Three cables, the thickest 13 mm, cross above a drive wheel in a channel cut into the underside of a steering ring, then rise through the ring's bore. Something must keep them off the turning tyre.

Datum: the steering axis and the ring's underside; x runs along the wheel's axle, y along its rolling direction.

- The bore is 76 wide, with its edge broken to 79. The channel is 18 wide, runs along x and reaches 102 each way.
- The tyre is 80 wide, and its top lies 20 below the ring.
- Fork cheeks stand at x = ±53, fork bridges from y = ±66 outward.
- Twelve M8 holes on a 112 circle, at 15° and every 30° from there, open in the ring's underside. The ring is 30 thick.
- The cover turns with the ring and carries only the cables' weight.
- It must come off from below for cable repairs. Need: 20 a year.

Only 20 mm lies between ring and tyre, so the cover has to be thin and flat. I use 2 mm S235, laser-cut and zinc plated, with its edges broken because cables touch them. It leaves 18 mm above the tread.

The plate is 96 × 124 mm. Across the wheel it reaches 8 mm past the tyre on each side, so no cable can sag onto the tread, and it stays 5 mm off the cheeks. Along the wheel it closes the whole bore and stays 4 mm off the bridges.

Four 5.5 mm holes at x = ±30 and y = ±52 take M5 screws. Seen from the axis they lie at 60°, midway between the ring's M8 holes at 45° and 75°, in full metal. At y = 52 the tyre has already curved away, so the screw heads have more room there than in the middle. That is 29 mm under the plate, but cheeks and bridges close it in all round, and no key gets to the screws while the wheel is complete. For a cable repair the fork cheek on the brake's side and the tyre with its rim come off first, as for a new tyre; then the plate drops and comes out sideways.

The model, in CadQuery:

```python
"""Lead cover. Closes the ring gear's channel and bore: the leads pass free over it, 20 above the tread."""

import cadquery as cq

LEAD_COVER = (96, 124, 2)
LEAD_COVER_HOLES = ((-30, 30), (-52, 52))
CLEAR = {3: 3.4, 4: 4.5, 5: 5.5, 6: 6.6, 8: 9, 10: 11, 12: 13.5}

cover = (
    cq.Workplane("XY")
    .box(*LEAD_COVER, centered=(True, True, False))
    .translate((0, 0, -LEAD_COVER[2]))
    .edges("|Z")
    .fillet(4)
)
cover = cover.cut(
    cq.Workplane("XY")
    .pushPoints([(x, y) for x in LEAD_COVER_HOLES[0] for y in LEAD_COVER_HOLES[1]])
    .circle(CLEAR[5] / 2)
    .extrude(-LEAD_COVER[2])
)

result = cover
```
